- A sprung shoe that holds a rotary handle at I, 0 and II, 90° apart, and urges it on to the next position.
- Datum: handle axis; x points along the shoe's travel, and z = 0 is the front of the selector's disc.
- It presses on a zinc star, 13.4 × 21 mm, with corners of 1.2 mm radius. One long side and both short ones have a V notch 13.4 mm wide and 1.8 mm deep. At 0 the long side faces the shoe, at x = 6.7.
- Guide ribs 23.7 mm apart, of glass-filled nylon, lie either side. Other ribs close the front at z = 6.5.
- Spring: 5 mm outside diameter, from a fixed rib at x = 25.5 to the shoe at x = 7.7. It gives 8 N at 0 and 28 N at the crest, where the shoe has moved 7.1 mm.
- Indoors, greased for life, no servicing.
- Quantity: 30,000 a year.

The shoe rubs on a zinc star and nylon ribs with up to 28 N behind it, so it is moulded in acetal, which slides well on both.

Its face carries a ridge 1.8 mm high and 13.4 mm wide that fills the star's notch. The face is 23.4 mm wide, because the star's corner starts to push about 9 mm off the middle, and a narrow shoe would miss it. That width also runs between the guide ribs with 0.3 mm play.

The body is 11.4 mm long. At the crest its back reaches 6.7 + 7.1 + 11.4 = 25.2 mm, just short of the spring's rib at 25.5 mm. The spring therefore has to sit inside the shoe, in a channel 5.4 mm wide that runs almost to the face. A 1 mm floor lies behind the spring, and the ribs in front keep it in.

Two side pockets core the body out to even walls. Channel and pockets all open forward, so the tool needs no slides.

CAD program (build123d, mm):

```python
"""Detent.

Here x = 0 is the flat face, which lies 6.7 mm from the handle axis at 0, and z = 0 is the shoe's back, 0.2 mm in front of the selector's disc.
"""

from build123d import *

DRAFT = 0.6
WALL = 1.6
PLAY, FIT = 0.2, 0.1
DETENT_SPRING = (0.7, 5, 10.5, 20.5, 17.8)
STAR_W = 13.4
DETENT_W = 23.4
DETENT_L = 11.4
DETENT_H = 6
DETENT_NOSE = 1.8
DETENT_FLOOR = 1


def level(z):
    return Plane.XY.offset(z)


pocket = DETENT_SPRING[1] + 2 * PLAY
with BuildPart() as detent:
    with BuildSketch():
        RectangleRounded(DETENT_L, DETENT_W, 0.8, align=(Align.MIN, Align.CENTER))
        Polygon((0, STAR_W / 2), (-DETENT_NOSE, 0), (0, -STAR_W / 2), align=None)
    extrude(amount=DETENT_H, taper=DRAFT)
    with BuildSketch(level(DETENT_H)):
        with Locations((DETENT_L, 0)):
            Rectangle(2 * (DETENT_L - DETENT_FLOOR + FIT), pocket)
        with Locations((DETENT_L / 2, 0)), GridLocations(0, (DETENT_W + pocket) / 2, 1, 2):
            RectangleRounded(DETENT_L - 2 * WALL, (DETENT_W - pocket) / 2 - 2 * WALL, 0.8)
    extrude(amount=-DETENT_SPRING[1], taper=DRAFT, mode=Mode.SUBTRACT)

result = detent.part
```
